We need the cradle that holds the camera in a drone's gimbal and turns with the pitch motor. Let x run astern from the pitch axis, z up from it, and y to the right from the roll axis.

- **Camera:** x -10 to 11, y -4 to 55, z ±20.5, with 3 mm corner radii; 75 g.
- **Lens clamp:** a flat plate on the camera's front, held by M2 screws at y = 10.4, z ±24.5. It must press on the camera.
- **Pitch shaft:** 4 mm, from the left, ending at y = -5. Its flat faces forward, 1.6 mm from the axis, from y = -15.
- **Roll arm:** its face is at y = -14. Right of that, stay within 32 mm of the axis.
- **Stop pins:** 2 mm thick, reaching y = -10, at x -5.9, z 6.8 and x 3.0, z -8.5. The cradle must meet them 3° beyond 90° down and 30° up.
- **Motion sensor's cover:** on the back, M2 screws at y = 12, z ±15.

Landings reach 6 g. One per aircraft, 1,000 a year.

The motion sensor must feel exactly what the camera does, so the cradle has to be stiff and grip without play. I mill it from 6061-T6 in two set-ups, front and back, then ream and tap it in a jig.

It is a shallow tray with a 3 mm back and 2 mm walls above and below. The camera enters with 0.2 mm of play a side, and the clamp then presses it against the back. Only 32 mm of the camera's 59 mm length is enclosed, which saves weight.

Two bosses carry the clamp's screws. They end 0.3 mm short of the camera's front, so the clamp bears on the camera and not on them. Their rear corners pass 31.3 mm from the axis, inside the limit.

On the left a hub, 9 mm high, holds 8.5 mm of the shaft, with an M3 set screw from the front on the flat. Half the hub's height plus the pin's radius, 5.5 mm at 9 mm out, gives the stops their angles.

CAD program (FreeCAD, mm):

```python
"""Cradle. The pitch axis, from which the brief measures x and z, lies here at x = -16.5, z = 48; y is the brief's."""

import math

import FreeCAD as App
import Part
from FreeCAD import Vector

PLAY = 0.2  # between the camera and the tray, a side
FAR = 400.0  # reach of a cut through everything

GIMBAL_Z, PITCH_X = 48.0, -16.5
GIMBAL_SHAFT = 4.0
PITCH_SET_Y = -10.0
CAMERA_X, CAMERA_Y, CAMERA_SIZE = -26.5, -4.0, (21.0, 59.0, 41.0)
CAMERA_BACK = CAMERA_X + CAMERA_SIZE[0]
LENS_Y = 10.4
CRADLE_BACK, CRADLE_FRONT, CRADLE_END, CRADLE_HALF, CRADLE_SIDE, CRADLE_HUB = CAMERA_BACK + 3, -18.0, 28.0, 22.7, -7.0, (-22.5, -13.5, 4.5)
CLAMP_REACH = 24.5
CLAMP_BOSS = 7.0
SENSOR_Y = 12.0
SENSOR_SCREW_Z = 15.0


def beyond(x, y):
    """A block that is bounded only along the named axes."""
    return Part.makeBox(x[1] - x[0], y[1] - y[0], 2 * FAR, Vector(x[0], y[0], -FAR))


def outline(corners, x):
    """A face from (y, z, corner radius) points, at the given x."""
    points = [Vector(x, y, z) for y, z, _ in corners]
    arcs = []
    for i, (_, _, radius) in enumerate(corners):
        corner = points[i]
        back = (points[i - 1] - corner).normalize()
        ahead = (points[(i + 1) % len(points)] - corner).normalize()
        half_angle = back.getAngle(ahead) / 2
        reach = radius / math.tan(half_angle)
        middle = corner + (back + ahead).normalize() * (radius / math.sin(half_angle) - radius)
        arcs.append((corner + back * reach, middle, corner + ahead * reach))
    edges = []
    for i, arc in enumerate(arcs):
        edges.append(Part.Arc(*arc).toShape())
        edges.append(Part.LineSegment(arc[2], arcs[(i + 1) % len(arcs)][0]).toShape())
    return Part.Face(Part.Wire(edges))


def prism(corners, start, end):
    """A flat figure in y and z, drawn out between two distances along x."""
    return outline(corners, start).extrude(Vector(end - start, 0, 0))


def rod(start, end, diameter):
    way = Vector(*end) - Vector(*start)
    return Part.makeCylinder(diameter / 2, way.Length, Vector(*start), way)


def drilled(diameter, depth):
    """A hole up from z = 0, with the drill's point."""
    point = Part.makeCone(diameter / 2, 0, 0.3 * diameter, Vector(0, 0, depth))
    return Part.makeCylinder(diameter / 2, depth).fuse(point)


LEAD_IN = 0.4
CLAMP_TAPPED = 6.5
CLAMP_DRILLED = 8.0


def shaft_bore(length):
    """A reamed bore for a gimbal motor's shaft, up from its lead-in at z = 0."""
    r = GIMBAL_SHAFT / 2
    bore = Part.makeCylinder(r, length + 1 - LEAD_IN, Vector(0, 0, LEAD_IN))
    return Part.makeCone(r + LEAD_IN, r, LEAD_IN).fuse(bore)


CLAMP_SCREWS = [(LENS_Y, GIMBAL_Z + s * CLAMP_REACH) for s in (1, -1)]
SENSOR_SCREWS = [(SENSOR_Y, GIMBAL_Z + s * SENSOR_SCREW_Z) for s in (1, -1)]
CLAMP_BOSS_SIDES = (LENS_Y - CLAMP_BOSS / 2 - 3, LENS_Y + CLAMP_BOSS / 2 + 3)
CLAMP_BOSS_X = CAMERA_X + 0.3  # short of the camera's face, so that the clamp presses on the camera


def cradle_outline():
    """The cradle seen from the front, in y and z."""
    _, hub_y, hub_half = CRADLE_HUB
    boss, crest = CLAMP_BOSS / 2, CLAMP_REACH + CLAMP_BOSS / 2
    half = [(hub_y, hub_half, 1), (CRADLE_SIDE, hub_half, 3.2), (CRADLE_SIDE, CRADLE_HALF, 4), (LENS_Y - boss - 1.5, CRADLE_HALF, 3.2), (LENS_Y - boss + 0.5, crest, 2),
            (LENS_Y + boss - 0.5, crest, 2), (LENS_Y + boss + 1.5, CRADLE_HALF, 3.2), (CRADLE_END, CRADLE_HALF, 1)]
    return [(y, GIMBAL_Z + z, r) for y, z, r in half] + [(y, GIMBAL_Z - z, r) for y, z, r in reversed(half)]


def camera_outline(more=0.0):
    half = CAMERA_SIZE[2] / 2 + more
    end = CAMERA_Y + CAMERA_SIZE[1]
    return [(y, GIMBAL_Z + z, 3 + more) for y, z in ((CAMERA_Y - more, -half), (end + more, -half), (end + more, half), (CAMERA_Y - more, half))]


hub_x, hub_y, _ = CRADLE_HUB
cradle = prism(cradle_outline(), CLAMP_BOSS_X, CRADLE_BACK)
cradle = cradle.cut(prism(camera_outline(PLAY), -FAR, CAMERA_BACK))
cradle = cradle.cut(beyond(x=(-FAR, hub_x), y=(-FAR, CLAMP_BOSS_SIDES[0])))
cradle = cradle.cut(beyond(x=(-FAR, CRADLE_FRONT), y=(CLAMP_BOSS_SIDES[1], FAR)))

bore = shaft_bore(CAMERA_Y - hub_y)
bore.Placement = App.Placement(Vector(PITCH_X, hub_y, GIMBAL_Z), App.Rotation(Vector(1, 0, 0), -90))
cradle = cradle.cut(bore)
cradle = cradle.cut(rod((hub_x, PITCH_SET_Y, GIMBAL_Z), (PITCH_X, PITCH_SET_Y, GIMBAL_Z), 3))

for y, z in CLAMP_SCREWS:
    cradle = cradle.cut(rod((CLAMP_BOSS_X, y, z), (CLAMP_BOSS_X + CLAMP_TAPPED, y, z), 2))
    hole = drilled(1.6, CLAMP_DRILLED)
    hole.Placement = App.Placement(Vector(CLAMP_BOSS_X, y, z), App.Rotation(Vector(0, 1, 0), 90))
    cradle = cradle.cut(hole)
for y, z in SENSOR_SCREWS:
    cradle = cradle.cut(rod((CAMERA_BACK, y, z), (CRADLE_BACK, y, z), 2))

result = cradle.removeSplitter()
Part.show(result)
```
